- Carries the plugs of a welding robot at the rear of its base, and closes the opening there.
- Datum: centre of the opening, seen from outside, x right, y up.
- Opening 152 × 72 mm in a box 184 mm wide and 128 mm high, whose foot is 66 mm below the datum. Six M5 threads at x = −74, 0, 74 and y = ±43.
- Power socket at (47, 0): body 53.2 mm, four M4 screws on a 49.2 mm square. Its shell is metal and it carries the motors' 200 V; the base is earthed.
- Signal socket at (−17, 15): body 27.8 mm, M3 on 29.4 mm.
- Welding socket at (−59, −17): body 24 mm, M3 on 31 mm.
- Gas union at (−60, 24): M14 × 1.
- All go in from outside; nobody can hold a nut behind them.
- Plugs are pushed and pulled by hand; heavy cables hang from them. Welding shop, dust.
- 400 a year.

With no nuts possible behind the sockets, the plate itself has to hold the threads, and that sets its thickness. At 5 mm it holds ten turns of M3 thread, seven of M4 and five of the gas union's M14 × 1. The same 5 mm keeps the plate stiff when someone pulls on a heavy plug.

It is laser cut from mild steel, tapped and powder coated, so a changed socket costs a new cutting file and no tool. Coated all over, the plate would have no sure path to earth behind a 200 V socket, and its threads would be clogged. So before coating, every thread is plugged and a 10 mm spot is masked round each M5 hole on the outside. The power socket's M4 screws, in bare threads, then earth its shell to the plate, and the M5 screws, whose 8.5 mm heads sit on bare steel, earth the plate to the base. I make the blank 164 × 100 mm. It overlaps the opening by 6 mm at the ends and 14 mm above and below, where the six M5 screws pass through 5.5 mm holes. The socket holes are 0.5 mm larger than the bodies, so the sockets' own screws place them and nothing binds.

The part in build123d (millimetres):

```python
"""Connector plate."""

import math
from typing import NamedTuple
from build123d import *

PLATE_T = 5
PITCH = {2.5: 0.45, 3: 0.5, 4: 0.7, 5: 0.8, 6: 1, 8: 1.25, 10: 1.5, 12: 1.75}
CLEARANCE = {2.5: 2.9, 3: 3.4, 4: 4.5, 5: 5.5, 6: 6.6, 8: 9, 10: 11}
DOWN = (Align.CENTER, Align.CENTER, Align.MAX)


def level(z, x=0, y=0):
    return Plane((x, y, z))


def polar(radius, angle, x=0, y=0):
    return x + radius * math.cos(math.radians(angle)), y + radius * math.sin(math.radians(angle))


def grid(xs, ys):
    return [(x, y) for x in xs for y in ys]


def oblong(x0, x1, y0, y1, r):
    """The corner circles of a rounded rectangle."""
    return [(x0 + r, y0 + r, r), (x1 - r, y0 + r, r), (x1 - r, y1 - r, r), (x0 + r, y1 - r, r)]


def tangents(circles):
    """For each circle of an outline: the directions, from its centre, in which the outline arrives and leaves."""
    leave = [math.degrees(math.atan2(v - y, u - x) - math.acos((r - s) / math.hypot(u - x, v - y))) for (x, y, r), (u, v, s) in zip(circles, circles[1:] + circles[:1])]
    return [(a, a + ((b - a) % 360 if r >= 0 else -((a - b) % 360))) for (_, _, r), a, b in zip(circles, leave[-1:] + leave[:-1], leave)]


def outline(circles, plane=Plane.XY):
    """A sketch of lines and arcs that runs anticlockwise round circles (x, y, r); r = 0 is a corner, r < 0 a hollow curve."""
    arcs = [[polar(r, a, x, y) for a in (start, (start + end) / 2, end)] for (x, y, r), (start, end) in zip(circles, tangents(circles))]
    with BuildSketch(plane) as sketch:
        with BuildLine():
            for arc, following, circle in zip(arcs, arcs[1:] + arcs[:1], circles):
                if circle[2]:
                    ThreePointArc(*arc)
                Line(arc[2], following[0])
        make_face()
    return sketch.sketch


class Screws(NamedTuple):
    """A set of cap screws. The face is the joint between the two pieces, and looks toward the heads."""
    face: Plane
    points: list
    m: float
    length: float
    grip: float
    kind: str = "ISO4762"

    @property
    def thread(self):
        return math.ceil(self.length - self.grip + 1.5 * PITCH[self.m])

    @property
    def drilled(self):
        return self.thread + math.ceil(2 * PITCH[self.m])

    def seen_from(self, place):
        return self._replace(face=Plane(Location(place).inverse() * self.face.location))

    def seats(self):
        return spots(self.face.offset(self.grip), self.points)


def spots(plane, points):
    return [plane.location * Pos(*point) for point in points]


def bore(plane, d, depth, points=((0, 0),)):
    """Round holes, from the plane down."""
    with Locations(*spots(plane, points)):
        Cylinder(d / 2, depth, align=DOWN, mode=Mode.SUBTRACT)


BOX_REAR = -275
PANEL = Plane((BOX_REAR, 0, 66), (0, -1, 0), (-1, 0, 0))
PANEL_OUTLINE = oblong(-82, 82, -50, 50, 8)
POWER_SOCKET = (57.2, 63.5, 49.2, 4)  # barrel, flange, screw pitch and screw: MIL-DTL-5015, shell 36
SIGNAL_SOCKET, WELDING_SOCKET = (31.8, 36.5, 29.4, 3), (28, 40, 31, 3)  # the first is MIL-DTL-26482, shell 20, so that no plug fits another's socket
SOCKET_WALL = 2
SOCKET_ROOM = 0.5
SOCKET_FLANGE_T = 4
POWER_PORT, SIGNAL_PORT, WELDING_PORT, GAS_PORT = (47, 0), (-17, 15), (-59, -17), (-60, 24)
SOCKETS = [(POWER_SOCKET, POWER_PORT), (SIGNAL_SOCKET, SIGNAL_PORT), (WELDING_SOCKET, WELDING_PORT)]
GAS_UNION_M = 14
PANEL_SCREWS = Screws(PANEL, grid((-74, 0, 74), (-43, 43)), 5, 12, PLATE_T)
SOCKET_FACE = PANEL.offset(PLATE_T)
SOCKET_SCREWS, POWER_SOCKET_SCREWS = (Screws(SOCKET_FACE, [(u + a, v + b) for (_, _, pitch, size), (u, v) in SOCKETS if size == m for a, b in grid(*2 * [(-pitch / 2, pitch / 2)])], m, 8, SOCKET_FLANGE_T) for m in (3, 4))


def plate(circles, thickness, holes):
    """A flat blank with round holes, given as (diameter, points)."""
    with BuildPart() as blank:
        extrude(outline(circles), thickness, dir=(0, 0, 1))
        for d, points in holes:
            bore(level(thickness), d, thickness, points)
    return blank.part


def passing(screws, place=None):
    """The clearance holes of a set of screws, as a piece at that place has them."""
    return CLEARANCE[screws.m], points_of(screws, place)


def tapped(screws, place=None):
    return screws.m, points_of(screws, place)


def points_of(screws, place):
    return [(round(p.X, 3), round(p.Y, 3)) for p in (s.position for s in screws.seen_from(place).seats())] if place else screws.points


ports = [(size[0] - 2 * SOCKET_WALL + SOCKET_ROOM, [port]) for size, port in SOCKETS]

# before powder coating, every thread is plugged, and a 10 mm spot is masked round each M5 hole on the outside: the screws earth the plate
result = plate(PANEL_OUTLINE, PLATE_T, [passing(PANEL_SCREWS), tapped(SOCKET_SCREWS), tapped(POWER_SOCKET_SCREWS), *ports, (GAS_UNION_M, [GAS_PORT])])
```
